At the root of a robot's swinging arm, this wheel takes torque from a shaft to a toothed aluminium ring that drives a small track. Take the ring's inboard face as zero, outboard positive. The ring has a 108 mm bore and reaches to 27 mm. A flat flange lies against zero and is held to the wheel by four M3 screws on a 50.5 mm radius. The shaft is 15 mm, with two opposite 5 x 18 mm keys, 2 mm proud; a spacer stops the hub at -3 mm and an end washer clamps it at 18 mm. Torque reaches 16 N m, and belt pull and weight 500 N. The wheel is exposed to knocks, mud and water. Production is twenty a year.

Exposed wheels get hit, so I want a material that gives a little and cannot corrode. Acetal does both, is light, and turns and mills quickly.

Its weak point is the keyway. 16 N m at 7.5 mm radius is 2,130 N. The straight part of each key is 13 mm long and bears over 2 mm, so two keys give 41 MPa. A single key would give 82, above acetal's strength of about 65, hence two keyways.

The hub is 21 mm long, filling the space between spacer and washer. A 12 mm thick web joins it to the rim, which is turned to 107.9 mm to slide into the ring. Ten curved spokes, 9 mm wide, leave windows for mud to fall through.

The rim is 7 mm thick radially at the flange side, enough for M3 threads 7.5 mm deep. Turning comes first, then keyways, windows and threads.

The part in CadQuery (millimetres):

```python
"""Root wheel."""

import math
import cadquery as cq

SHAFT_BEARING = (15, 28, 7)
KEY_W = 5
KEY_HUB = 2.3
PITCH = {3: 0.5, 4: 0.7, 5: 0.8, 10: 1.5}
LEAD = 0.5
PLAY = 0.04
DRUM_W = 25
FLANGE_T = 2
RIM_BORE_R = 54
WHEEL_SCREW_R = 50.5
ROOT_HUB_R, ROOT_HUB_Z, ROOT_WEB_Z, ROOT_DISH_R = 14, -3, (6, 18), (47, 53)
ROOT_SPOKES = (10, 9, 46, 42)  # count, width, radius at the rim, radius of their curve
WINDOW_R = 2.2  # corners of the windows between the spokes


def polar(radius, angle, centre=(0, 0)):
    return centre[0] + radius * math.cos(math.radians(angle)), centre[1] + radius * math.sin(math.radians(angle))


def ring_of(radius, count, start=0):
    return [polar(radius, start + 360 * k / count) for k in range(count)]


def section(*corners):
    """Half the section of a turned piece. A corner is (radius, z), or (radius, z, chamfer)."""
    points = []
    for k, (r, z, *size) in enumerate(corners):
        if not size:
            points.append((r, z))
            continue
        for near in (corners[k - 1], corners[(k + 1) % len(corners)]):
            t = size[0] / math.dist((r, z), near[:2])
            points.append((r + t * (near[0] - r), z + t * (near[1] - z)))
    return cq.Workplane("XZ").polyline(points).close()


def tapped(points, d, depth):
    """Blind tapped holes: the thread at its major diameter, and the core drill three pitches deeper."""
    thread = cq.Workplane("XY").pushPoints(points).circle(d / 2).extrude(depth)
    core = cq.Workplane("XY").pushPoints(points).circle((d - PITCH[d]) / 2).extrude(depth + 3 * PITCH[d])
    return thread.union(core)


def curved_window(count, width, rim, curve):
    """One window between spokes that leave the hub radially and sweep clockwise."""
    return (
        cq.Workplane("XY")
        .moveTo(*polar(curve, 360 / count - 90))
        .circle(curve - width / 2)
        .extrude(DRUM_W)
        .cut(cq.Workplane("XY").moveTo(0, -curve).circle(curve + width / 2).extrude(DRUM_W))
        .intersect(cq.Workplane("XY").circle(rim).extrude(DRUM_W))
        .edges("|Z")
        .fillet(WINDOW_R)
    )


WHEEL_SCREWS, ROOT_TAP = ring_of(WHEEL_SCREW_R, 4, 45), 7.5


def root_wheel_section():
    bore, rim, face = SHAFT_BEARING[0] / 2 + PLAY / 2, RIM_BORE_R - PLAY, DRUM_W + FLANGE_T - LEAD
    return section((bore, ROOT_HUB_Z, LEAD), (ROOT_HUB_R, ROOT_HUB_Z, LEAD), (ROOT_HUB_R, ROOT_WEB_Z[0]), (ROOT_DISH_R[0], ROOT_WEB_Z[0]), (ROOT_DISH_R[0], 0), (rim, 0), (rim, face, LEAD),
                   (ROOT_DISH_R[1] - 1, face), (ROOT_DISH_R[0], ROOT_WEB_Z[1]), (bore, ROOT_WEB_Z[1], LEAD))


part = root_wheel_section().revolve(360, (0, 0), (0, 1))

window = curved_window(*ROOT_SPOKES)
for k in range(ROOT_SPOKES[0]):
    part = part.cut(window.rotate((0, 0, 0), (0, 0, 1), 360 * k / ROOT_SPOKES[0]))

keyways = cq.Workplane("XY").rect(SHAFT_BEARING[0] + 2 * KEY_HUB, KEY_W).extrude(DRUM_W, both=True)
part = part.cut(keyways).cut(tapped(WHEEL_SCREWS, 3, ROOT_TAP))

result = part
```
